Under the right side of a drone's tail, a servo sits in a bay that opens downward. We need the lid. 60 a year.

Datum: the servo's output axis, which lies about 10 mm inside the tail's lower surface. The opening in the 0.8 mm skin is 53 mm fore and aft by about 52.8, with a 2.2 mm wall round the 50 × 49 mm bay behind it. The bay reaches 17 mm ahead of the axis and 33 behind it, and from the middle of the servo's arm 7 mm outboard and 42 inboard. The tail falls 41° outboard here, and the opening's edges are cut upright through the slope. The lid continues the skin's curve (supplied). The servo's two lugs are 1.5 mm thick, 38 mm apart, 11 ahead of the axis and 27 behind it, and 21.5 mm inboard of the arm's middle. Their undersides lie 0.75 mm below the axis. Above them the bay has M2.5 threads. Nothing else holds the servo, which is pushed with up to 50 N.

The servo's arm, 5 mm wide and 2.3 thick, hangs 20 mm down through the lid and swings 25° each way. Outdoors, painted.

The lid has two jobs, closing the bay and clamping the servo, so one pair of screws should do both. Two 7.4 mm posts rise from the lid to the lugs and press them home. The M2.5 screws run up through the posts in 2.8 mm holes, and 5.2 mm counterbores sink their heads about flush or deeper.

A curved patch with posts on its back is awkward to mill and too rare to mould at 60 a year. Sintered PA12 makes it whole, and is tough enough for repeated opening.

The patch is 0.8 mm thick, like the skin, and 52.2 × 51.2 mm with 3 mm corners. It covers half the thickness of the bay's wall all round, so it has a seat, and clears the skin's edge by 0.4 mm fore and aft. The tightest place is the middle of the inboard edge, where the upright cut through the sloping skin leaves about 0.3 mm. A 22 × 4 mm slot lets the arm swing: at the lid's depth it moves about 5 mm each way.

The part in CadQuery (millimetres):

```python
"""Tail lid right.

Drawn in the drone's axes, not from the servo's: x runs forward, y to the left and z up. The servo's output axis
passes through (-817.3, -146.6, 302.5) at the middle of its arm, and falls outboard at 41 degrees.
The left lid is built first, and mirrored at the end.
"""

import math
import cadquery as cq

TAIL_SKIN = 0.8
BOND = 0.15
TAIL_ROWS = (
    (0, -636, -937, 15, -15, -712, -712, 0),
    (40, -636, -937, 16, -16, -713, -713, 0),
    (82, -637, -937, 18, -18, -715, -715, 0),
    (128, -641, -936, 18, -18, -722, -722, 0),
    (176, -656, -933, 16, -16, -735, -735, 0),
    (216, -679, -930, 14, -14, -752, -752, 0),
    (243, -706, -927, 12, -12, -772, -772, 0),
    (263, -739, -925, 10, -10, -795, -795, 0),
    (279, -785, -926, 7, -7, -828, -828, 0),
    (288, -840, -929, 4, -4, -867, -867, 0),
    (292, -885, -931, 2, -2, -900, -900, 0),
)
TAIL_APEX_Z, TAIL_ARCH_R, TAIL_DROOP = 390, 123, 41
FLAP_HINGE = ((-877, 80), (-878, 271))
FLAP_HORN = 88
LINK_L = 60
WING_SERVO, WING_SERVO_OFFSET, WING_SERVO_GAP, WING_SERVO_PITCH = (30, 35, 10), 8, 4, 38
BAY, BAY_WALL, LID_SEAT, LUG_T = (27, 77, -42, 7), 2.2, 7.3, 1.5
SERVO_LUGS = [(LINK_L - WING_SERVO_OFFSET + s * WING_SERVO_PITCH / 2, -WING_SERVO_GAP - WING_SERVO[1] / 2) for s in (-1, 1)]


def rod(start, way, d, length):
    return cq.Solid.makeCylinder(d / 2, length, start, way)


def spaced(start, end, count):
    return [start + (end - start) * k / count for k in range(count + 1)]


def bending(rows):
    """Second derivatives of the fair curves (natural splines) through each column of the rows."""
    steps = [b[0] - a[0] for a, b in zip(rows, rows[1:])]
    columns = []
    for c in range(1, len(rows[0])):
        rates = [(b[c] - a[c]) / h for a, b, h in zip(rows, rows[1:], steps)]
        carry, value = [0.0], [0.0]
        for g, h, p, q in zip(steps, steps[1:], rates, rates[1:]):
            pivot = 2 * (g + h) - g * carry[-1]
            value.append((6 * (q - p) - g * value[-1]) / pivot)
            carry.append(h / pivot)
        second = [0.0]
        for k, v in zip(carry[::-1], value[::-1]):
            second.append(v - k * second[-1])
        columns.append(second[::-1])
    return columns


TAIL = (*((-r[0], *r[1:]) for r in TAIL_ROWS[:0:-1]), *TAIL_ROWS)  # both sides
TAIL_BENDING = bending(TAIL)


def row_at(station):
    """The sizes at a station between the rows."""
    k = min(max(sum(r[0] <= station for r in TAIL) - 1, 0), len(TAIL) - 2)
    step = TAIL[k + 1][0] - TAIL[k][0]
    b = (station - TAIL[k][0]) / step
    a = 1 - b
    return [a * low + b * high + ((a ** 3 - a) * m[k] + (b ** 3 - b) * m[k + 1]) * step ** 2 / 6
            for low, high, m in zip(TAIL[k][1:], TAIL[k + 1][1:], TAIL_BENDING)]


def tail_chord(y):
    on_arch = min(abs(y), TAIL_ARCH_R * math.sin(math.radians(TAIL_DROOP)))
    return TAIL_APEX_Z - TAIL_ARCH_R + math.sqrt(TAIL_ARCH_R ** 2 - on_arch ** 2) - (abs(y) - on_arch) * math.tan(math.radians(TAIL_DROOP))


def foil_height(x, y, side):
    """Height of the tail's back (side 1) or belly (side -1). Its trailing edge is two skins and a glue line thick."""
    nose, tail, back, belly, back_x, belly_x, share = row_at(y)
    crest, crest_x = (back, back_x) if side > 0 else (belly, belly_x)
    if x < crest_x:
        edge = side * (TAIL_SKIN * (1 - 0.1 * share ** 2 * (side > 0)) + BOND / 2) * math.hypot(1, tail_chord(y + 0.5) - tail_chord(y - 0.5))
        t, reflex = (crest_x - x) / (crest_x - tail), 0.5 + share * (-0.5 if side > 0 else 0.9)
        return tail_chord(y) + crest + (edge - crest) * t * t * (1 + reflex * (1 - t))
    round_nose = math.sqrt(max(1 - ((x - crest_x) / (nose - crest_x)) ** 2, 0))
    point = (1 - share) * (1 - (back - belly) / 2 / abs(crest)) + share * (0.45 if side > 0 else 0.32)
    return tail_chord(y) + crest * round_nose * (1 - point + point * round_nose)


def belly_point(y, u):
    """A point (x, z) of the belly, from its leading edge (u = 0) to its trailing edge (u = 1)."""
    nose, tail = row_at(y)[:2]
    x = nose + (tail - nose) * (1 - math.cos(u * math.pi / 2))
    return complex(x, foil_height(x, y, -1))


def sunk(y, u, depth):
    """The point that lies a depth under the belly skin, in the plane of its station."""
    along = belly_point(y, u + 1e-4) - belly_point(y, u - 1e-4)
    inward = along / abs(along) * -1j
    drift = ((belly_point(y + 0.2, u) - belly_point(y - 0.2, u)) / inward).real / 0.4
    return belly_point(y, u) + inward * depth * math.hypot(1, drift)


def skin_height(x, y, depth):
    """Height of the face that lies a depth under the belly."""
    nose, tail = row_at(y)[:2]
    above = x
    for _ in range(5):
        found = sunk(y, max(math.acos(min(1 - (nose - above) / (nose - tail), 1)) * 2 / math.pi, 0.001), depth)
        above += x - found.real
    return found.imag


def on_skin(start, way, depth):
    """Where a line from inside the tail meets the face a depth under its belly."""
    def over(t):
        p = start + way * t
        return p.z - skin_height(p.x, p.y, depth)

    t = 0
    for _ in range(4):
        t -= over(t) / (over(t + 0.5) - over(t - 0.5))
    return start + way * t


def net(stations, depth, start, end):
    """Rows of points on the belly skin, or a depth under it."""
    return [[cq.Vector(p.real, y, p.imag) for p in (sunk(y, u, depth) for u in spaced(start, end, 36))]
            for y in stations]


def lofted(*nets):
    """The solid between two nets of points."""
    a, b = (cq.Face.makeSplineApprox(points, tol=0.025, minDeg=3, maxDeg=3) for points in nets)
    sides = [cq.Face.makeRuledSurface(p, q) for p, q in zip(a.Edges(), b.Edges())]
    return cq.Solid.makeSolid(cq.Shell.makeShell([a, b, *sides])).fix()


def stations(start, end, step=7):
    return spaced(start, end, max(round(abs(end - start) / step), 24))


def layer(first, last, top, bottom, start, end):
    """The sheet that lies between two depths under the belly skin."""
    return lofted(*(net(stations(first, last), depth, start, end) for depth in (top, bottom)))


def link_plane():
    """The plane of the flap's link: y along the hinge, x forward."""
    inner, outer = (cq.Vector(x, y, (foil_height(x, y, 1) + foil_height(x, y, -1)) / 2) for x, y in FLAP_HINGE)
    along = (outer - inner).normalized()
    forward = (cq.Vector(1, 0, 0) - along * along.x).normalized()
    return cq.Plane(inner + along * FLAP_HORN, forward, forward.cross(along))


def servo_lid():
    """A patch of the belly skin, whose two posts press the servo into its cradle."""
    link = link_plane()
    down = link.zDir * -1
    ys = [link.toWorldCoords((x, y, 0)).y for x in BAY[:2] for y in BAY[2:]]
    lid = (
        cq.Workplane(link)
        .moveTo((BAY[0] + BAY[1]) / 2, (BAY[2] + BAY[3]) / 2)
        .rect(BAY[1] - BAY[0] + BAY_WALL, BAY[3] - BAY[2] + BAY_WALL)
        .extrude(-35)
        .edges(cq.selectors.ParallelDirSelector(link.zDir))
        .fillet(3)
        .intersect(cq.Workplane(obj=layer(min(ys) - 16, max(ys) + 12, 0, TAIL_SKIN, 0.4, 0.95)))
    )
    for x, y in SERVO_LUGS:
        lug = link.toWorldCoords((x, y, -LUG_T / 2))
        lid = (
            lid.union(rod(lug, down, 7.4, (on_skin(lug, link.zDir, TAIL_SKIN / 2) - lug).Length))
            .cut(rod(lug, down, 2.8, 25))
            .cut(rod(link.toWorldCoords((x, y, -LID_SEAT)), down, 5.2, 25))
        )
    # the servo's arm swings through it
    return lid.cut(cq.Workplane(link).moveTo(LINK_L, 0).rect(22, 4).extrude(45, both=True))


result = servo_lid().mirror("XZ")
```
